On top of a toy cart's distance dial, this piece joins an upright shaft to a level needle, both of them cross axles 4.7 mm over the tips with 1.86 mm ribs. Measured from the top of the collar below it, the shaft stands 7.8 mm high and the needle's axis should lie 3.9 mm up; the needle is 23.8 mm long and its tip should reach 26 to 30 mm from the shaft's axis. Both axles must push in and pull out by hand with 10 to 30 N and keep their grip in damp cupboards, the needle's end of the piece must also be able to stand among four studs (4.8 mm across, 1.7 high, 8 mm apart in a square), and the yearly need is 50,000.

Two grips at right angles in one small piece make the walls stiff where they meet, so I ease the fit to 0.05 mm. Acetal then matters: nylon would lose about half of that by swelling.

The barrel is 7.8 mm high and takes the shaft right through. The sleeve starts its socket 3.9 mm from the shaft's axis and ends at 11.9, so the needle goes in by 8 mm and its tip comes to 27.7 mm. The socket floor leaves about 1.5 mm of wall beside the barrel's hole.

Each grip has a slit 4.6 by 1 mm so that its wall can spring. Both slits open sideways, the same way as the split injection mould, and need no slides of their own. Two cores meet in the barrel and a third forms the socket.

Squared cheeks and a gusset 3 mm wide tie sleeve to barrel, because a child will pull on the needle at an angle. The end flange is notched for the studs.

CAD program (FreeCAD, mm):

```python
"""Pointer connector. A slit bush along z with a slit sleeve along x, whose flange is notched; both have gripping cross holes. The origin is where the two axes cross, 3.9 above the top of the collar."""

import math
import FreeCAD as App
import Part
from FreeCAD import Vector

PITCH = 8.0
GAP = 0.2  # between neighbours on the grid
WIDTH = PITCH - GAP  # of a beam, along its holes
ROUND_D = 7.4  # a beam's height, and the flanges of bushes
AXLE_D, AXLE_RIB, AXLE_ROOT_R = 4.7, 1.86, 0.4  # runs in the kit's 4.9 round holes with 0.2 of play
LEAD_IN = 0.3
SLIP, TIP_SLIP = 0.04, 0.08  # a gripping cross hole is this much over the axle at its flanks, which only key it, and at its two free tips
GRIP, GRIP_L = 0.08, 2.4  # a plain bush's other two tips are this much tight over a land midway, and spring the wall oval
SOCKET_GRIP = 0.05  # takes GRIP's place in both holes here; the needle's land runs on to the socket's floor
SLIDE = 0.14  # a sliding cross hole is this much over its axle all round; here it only sets the slope of a grip's taper
SLIT = 1.0  # lets a grip spring
EDGE_R = 0.3
CORNER_R = 0.25
STUD_H = 1.7
FLANGE_L, WAIST_D = 1.1, 6.0
BUSH_SLIT_L = 4.6
NOTCH_R = 2.4  # a bush's notched flange sits between four studs
SLEEVE_END, SOCKET_FLOOR = 11.9, 3.9
GUSSET_W, GUSSET_END = 3.0, 6.4
CHEEK_W, CHEEK_END = 5.8, 2.9  # the connector's barrel is squared off toward its sleeve

ORIGIN, X, Y, Z = Vector(0, 0, 0), Vector(1, 0, 0), Vector(0, 1, 0), Vector(0, 0, 1)


def cross(rib, corner_r, z):
    """The outline of the kit's axle section at height z, with arms that run on past the tips."""
    flank, root, reach = rib / 2, rib / 2 + corner_r, PITCH / 2
    middle = root - corner_r * math.sqrt(0.5)
    quarter = [
        Part.makeLine(Vector(reach, -flank, z), Vector(reach, flank, z)),
        Part.makeLine(Vector(reach, flank, z), Vector(root, flank, z)),
        Part.Arc(Vector(root, flank, z), Vector(middle, middle, z), Vector(flank, root, z)).toShape(),
        Part.makeLine(Vector(flank, root, z), Vector(flank, reach, z)),
    ]
    return Part.Wire([e.rotated(ORIGIN, Z, angle) for angle in (0, 90, 180, 270) for e in quarter])


def cross_hole(length, grip=GRIP, land=GRIP_L):
    """The kit's cross hole along z, centred. Its two arms along x taper to a land that grips; the other two stay clear, so that the wall can spring oval."""
    end = -length / 2
    tight, clear = (AXLE_D - grip) / 2, (AXLE_D + SLIDE) / 2
    bore = Part.Face(cross(AXLE_RIB + SLIP, AXLE_ROOT_R, end)).extrude(Vector(0, 0, length))
    bore = bore.common(Part.makeCylinder((AXLE_D + TIP_SLIP) / 2, length, Vector(0, 0, end)))

    pads = Part.Face(Part.makePolygon([
        Vector(tight, 0, -land / 2),
        Vector(clear, 0, -length / 2),
        Vector(clear, 0, length / 2),
        Vector(tight, 0, land / 2),
        Vector(tight, 0, -land / 2),
    ])).revolve(ORIGIN, Z, 360)
    pads = pads.common(Part.makeBox(PITCH, AXLE_D / 2, length, Vector(-PITCH / 2, -AXLE_D / 4, end)))

    mouth = Part.makeLoft([
        cross(AXLE_RIB + 2 * LEAD_IN, AXLE_ROOT_R - LEAD_IN, end),
        cross(AXLE_RIB, AXLE_ROOT_R, end + LEAD_IN),
    ], True, True)
    mouth = mouth.common(Part.makeCone(AXLE_D / 2 + LEAD_IN, AXLE_D / 2, LEAD_IN, Vector(0, 0, end)))
    return bore.cut(pads).fuse([mouth, mouth.mirror(ORIGIN, Z)]).removeSplitter()


def rims(shape, d):
    """The circular edges of diameter d."""
    return [e for e in shape.Edges if isinstance(e.Curve, Part.Circle) and abs(e.Curve.Radius - d / 2) < 1e-4]


def spool(length):
    """The outside of a bush along z: a waist between two flanges."""
    end, step = length / 2, length / 2 - FLANGE_L
    body = Part.Face(Part.makePolygon([
        Vector(0, 0, -end),
        Vector(ROUND_D / 2, 0, -end),
        Vector(ROUND_D / 2, 0, -step),
        Vector(WAIST_D / 2, 0, -step),
        Vector(WAIST_D / 2, 0, step),
        Vector(ROUND_D / 2, 0, step),
        Vector(ROUND_D / 2, 0, end),
        Vector(0, 0, end),
        Vector(0, 0, -end),
    ])).revolve(ORIGIN, Z, 360)
    body = body.makeFillet(CORNER_R, rims(body, WAIST_D))
    return body.makeFillet(EDGE_R, rims(body, ROUND_D))


def slit(length, width=SLIT):
    """A round-ended slit that lies along z and goes right through along y."""
    r, end = width / 2, length / 2
    a, b = Vector(-r, -PITCH, r - end), Vector(-r, -PITCH, end - r)
    c, d = Vector(r, -PITCH, end - r), Vector(r, -PITCH, r - end)
    profile = Part.Wire([
        Part.makeLine(a, b),
        Part.Arc(b, Vector(0, -PITCH, end), c).toShape(),
        Part.makeLine(c, d),
        Part.Arc(d, Vector(0, -PITCH, -end), a).toShape(),
    ])
    return Part.Face(profile).extrude(Vector(0, 2 * PITCH, 0))


def notches():
    """The room of four studs round the z axis, for a flange that ends at z = 0."""
    return [
        Part.makeCylinder(NOTCH_R, 2 * STUD_H, Vector(x, y, -STUD_H))
        for x in (-PITCH / 2, PITCH / 2)
        for y in (-PITCH / 2, PITCH / 2)
    ]


def along_x(shape, x):
    """Turns a shape from the z axis to the x axis, and moves its origin to x."""
    return shape.rotated(ORIGIN, Y, 90).translated(Vector(x, 0, 0))


def needle_socket():
    """The blind cross hole along x in the connector's sleeve."""
    depth = SLEEVE_END - SOCKET_FLOOR
    bore = along_x(cross_hole(2 * depth, SOCKET_GRIP, land=depth + GRIP_L), SOCKET_FLOOR)
    return bore.common(Part.makeBox(2 * depth, PITCH, PITCH, Vector(SOCKET_FLOOR, -PITCH / 2, -PITCH / 2)))


barrel, bore, socket, spring, studs = spool(WIDTH), cross_hole(WIDTH, SOCKET_GRIP), needle_socket(), slit(BUSH_SLIT_L), notches()

sleeve = Part.makeCylinder(WAIST_D / 2, SLEEVE_END - AXLE_RIB, Vector(AXLE_RIB, 0, 0), X)
flange = Part.makeCylinder(ROUND_D / 2, FLANGE_L, Vector(SLEEVE_END - FLANGE_L, 0, 0), X)
flange = flange.makeFillet(EDGE_R, rims(flange, ROUND_D))
cheeks = Part.makeBox(CHEEK_END, CHEEK_W, WIDTH, Vector(0, -CHEEK_W / 2, -WIDTH / 2))
gusset = Part.Face(Part.makePolygon([
    Vector(0, -GUSSET_W / 2, -WIDTH / 2),
    Vector(SOCKET_FLOOR, -GUSSET_W / 2, -WIDTH / 2),
    Vector(GUSSET_END, -GUSSET_W / 2, GAP - WAIST_D / 2),
    Vector(GUSSET_END, -GUSSET_W / 2, WAIST_D / 2 - GAP),
    Vector(SOCKET_FLOOR, -GUSSET_W / 2, WIDTH / 2),
    Vector(0, -GUSSET_W / 2, WIDTH / 2),
    Vector(0, -GUSSET_W / 2, -WIDTH / 2),
])).extrude(Vector(0, GUSSET_W, 0))

connector = sleeve.fuse(flange).removeSplitter()
for part in (barrel, cheeks, gusset):
    connector = connector.fuse(part).removeSplitter()
for hole in (bore, socket, spring, along_x(spring, (SOCKET_FLOOR + SLEEVE_END) / 2)):
    connector = connector.cut(hole)
connector = connector.cut([along_x(stud, SLEEVE_END) for stud in studs])

result = connector.removeSplitter()
Part.show(result)
```
